Piston of a double-acting gripper cylinder, 32 mm bore, 3 to 8 bar, 25 mm stroke. Datum: its lower face, z towards the rod.
- Carries a double-acting seal, 32 x 24 x 3.25, and a split wear ring, 32 x 29 x 2.5.
- Carries a ring magnet, 26 x 18 x 4, that works switches outside the cylinder.
- Rod: 6.97 mm spigot ending at z 3.7, sealed by an O-ring, 7 x 1.5. An M4 button-head screw holds it from below.
- A disc with a 17.8 mm hub bears on the piston at z 7.7 and covers the magnet from z 12.0.
- At the upper end of the stroke a 1.7 mm air hole in the cylinder wall, centred at z 11, must stay open.
- At the lower end the piston rests on a flat cap, with air coming in from the side at z 0. A drilled recess in the middle of the cap, 10 mm in diameter, 1.7 mm deep at its edge and 3.5 mm at its centre, clears the screw's head, which stands 2.2 mm below the piston.
- 1,500 a year.

Everything here is round and concentric, so the piston is turned from 6061-T6, with seal groove, wear ring seat and bores cut in one chucking, and then anodised.

The seal sits low, in a groove from z 2.5 to 6.0, and the wear ring above it, from z 7.7. The wear ring thus ends at z 10.2, at the edge of the upper air hole. Above it the rim is only 30.6 mm in diameter, which leaves 0.7 mm all round for the air.

Below, a foot 20 mm in diameter and 1 mm high rests on the cap. The air gets under the rest of the piston and can lift it.

The magnet lies in a cup 26.2 mm wide and 4.1 mm deep, 0.1 mm below the rim. Under its floor a 9.3 mm recess, 2 mm deep, holds the O-ring round the spigot. The floor for the screw is 3.4 mm thick.

The model, in CadQuery:

```python
"""Piston."""

import cadquery as cq

EDGE = 0.3  # broken edges and lead-ins
MOUTH = 0.15  # chamfer at the mouth of the O-ring's recess
RUN = 0.03  # play of the wear ring on its seat
SPIGOT_D = 7
PISTON_D, PISTON_H = 31.6, 11.8
FOOT_D, FOOT_H = 20, 1
SEAL_GROOVE_D = 24
SEAL_GROOVE_Z = 2.5
SEAL_GROOVE_W = 3.5
BAND_SEAT_D = 29
BAND_SEAT_Z = 7.7
BAND_SEAT_W = 2.6
RIM_D = 30.6
CUP_D, CUP_FLOOR = 26.2, 7.7
SPIGOT_FLOOR = 3.4
ROD_RING_ROOM_D = 9.3
ROD_RING_ROOM_L = 2
PISTON_HOLE_D = 4.5


def section(outline):
    """The half section of a round piece, from (diameter, z) corners."""
    return cq.Workplane("XZ").polyline([(d / 2, z) for d, z in outline]).close()


seat, seat_top, groove_top = BAND_SEAT_D - RUN, BAND_SEAT_Z + BAND_SEAT_W, SEAL_GROOVE_Z + SEAL_GROOVE_W

outside = [
    (FOOT_D, 0), (FOOT_D, FOOT_H), (PISTON_D - 2 * EDGE, FOOT_H), (PISTON_D, FOOT_H + EDGE),
    (PISTON_D, SEAL_GROOVE_Z), (SEAL_GROOVE_D, SEAL_GROOVE_Z), (SEAL_GROOVE_D, groove_top), (PISTON_D, groove_top),
    (PISTON_D, BAND_SEAT_Z - EDGE), (PISTON_D - 2 * EDGE, BAND_SEAT_Z), (seat, BAND_SEAT_Z),
    (seat, seat_top), (RIM_D, seat_top), (RIM_D, PISTON_H - EDGE), (RIM_D - 2 * EDGE, PISTON_H),
]
bore = [
    (CUP_D + 2 * EDGE, PISTON_H), (CUP_D, PISTON_H - EDGE), (CUP_D, CUP_FLOOR),
    (ROD_RING_ROOM_D + 2 * MOUTH, CUP_FLOOR), (ROD_RING_ROOM_D, CUP_FLOOR - MOUTH),
    (ROD_RING_ROOM_D, CUP_FLOOR - ROD_RING_ROOM_L), (SPIGOT_D, CUP_FLOOR - ROD_RING_ROOM_L),
    (SPIGOT_D, SPIGOT_FLOOR), (PISTON_HOLE_D, SPIGOT_FLOOR), (PISTON_HOLE_D, 0),
]
piston = section(outside + bore).revolve(360, (0, 0), (0, 1))

result = piston
```
